This closes the back of a 40 mm air cylinder and holds a fixed centre tube. Positions (mm) run forward from the front face of the retaining ring behind it.

- Body: 42 seat from 0 to a shoulder at 5. The ring's lugs reach in to radius 16.3.
- Tube: 11.4 diameter, running forward. Its rear end is at -2, with a collar 13.53 across and 3.5 long. It must stay put and be airtight.
- Piston: it stops with its rear face at 6, at up to 565 N. That face has a 16.6 opening in the middle. Air must reach the rest of the face to start it.
- Behind: another housing begins at -2.4.

Pressure is 0.6 MPa in front, open air behind. We build 1,000 a year, and the cap must come out for service.

Air loads the cap with 0.6 × π/4 × (42² − 11.4²) = 770 N against the ring. A 41.9 mm rim, 5 thick, fills the space between ring and shoulder, with an O-ring groove in its edge.

A 22 mm boss stands 1 mm forward to stop the piston. That leaves a 1 mm gap round it, so air reaches the piston's face at once. The landing ring is about 143 mm², so 565 N gives 4 MPa.

A hub of the same diameter goes 2 mm back, inside the ring's lugs. It makes room for a 13.5 mm seat, 3.5 deep, into which the tube's collar is pressed with 0.03 mm of interference. An inner O-ring groove ahead of the seat seals the tube.

It is turned from 6061-T6. Rim, tube seat and both grooves come from one chucking, since they decide how straight the tube stands. Hard anodising finishes it, with the tube seat masked: a 0.03 mm coat would narrow the seat by about 0.03 mm and double the interference.

The part in CadQuery (millimetres):

```python
"""Cap. Origin: the middle of the face that bears on the circlip."""

import cadquery as cq

PILOT_PLAY = 0.1  # play of a centring spigot, before anodising
EDGE = 0.3
CAP_OUTER_RING = dict(bore=39, cord=1.5, depth=1.15, width=2)
CAP_INNER_RING = dict(bore=11, cord=1.5, depth=1.25, width=2)
CAP_CLIP = dict(bore=42, t=1.75, groove=44.5, slot=1.85, lug=5.9, back=4.1, hole=2.5, gap=7.1)
SEAT_DEPTH, CLIP_DEPTH = 11, 6  # from the body's rear face to the shoulder in its bore and to the cap's back
CAP_T = SEAT_DEPTH - CLIP_DEPTH
CAP_BOSS_D, CAP_BOSS_H, CAP_BORE, CAP_INNER_RING_Z = 22, 1, 11.5, 3.8
TUBE_D = 11.4
CAP_HUB_H = 2
COLLAR_D = 13.5
COLLAR_L = 3.5


def rims(part, *circles):
    """The round edges about the centre line that have these (diameter, z)."""
    return part.edges("%CIRCLE").filter(
        lambda e: any(abs(2 * e.radius() - d) < 1e-4 and (e.Center() - cq.Vector(0, 0, z)).Length < 1e-4 for d, z in circles)
    )


def groove(inner, outer, z, width):
    """The room of a ring groove, centred on z."""
    return cq.Workplane("XY", origin=(0, 0, z - width / 2)).circle(outer / 2).circle(inner / 2).extrude(width)


def bore_gland(gland, shaft, z):
    return groove(shaft - 1, shaft + 2 * gland["depth"], z, gland["width"])


def shaft_gland(gland, bore, z):
    return groove(bore - 2 * gland["depth"], bore + 1, z, gland["width"])


rim, top = CAP_CLIP["bore"] - PILOT_PLAY, CAP_T + CAP_BOSS_H
boss = cq.Workplane("XY", origin=(0, 0, -CAP_HUB_H)).circle(CAP_BOSS_D / 2).extrude(CAP_HUB_H + top)
cap = (
    cq.Workplane("XY")
    .circle(rim / 2)
    .extrude(CAP_T)
    .union(boss)
    .faces("<Z")
    .workplane(origin=(0, 0, -CAP_HUB_H))
    .cboreHole(CAP_BORE, COLLAR_D, COLLAR_L)
)
cap = rims(
    cap,
    (rim, 0),
    (rim, CAP_T),
    (COLLAR_D, -CAP_HUB_H),
    (CAP_BORE, COLLAR_L - CAP_HUB_H),
    (CAP_BOSS_D, top),
    (CAP_BOSS_D, -CAP_HUB_H),
).chamfer(EDGE)
cap = cap.cut(shaft_gland(CAP_OUTER_RING, CAP_CLIP["bore"], CAP_T / 2))
cap = cap.cut(bore_gland(CAP_INNER_RING, TUBE_D, CAP_INNER_RING_Z))

result = cap
```
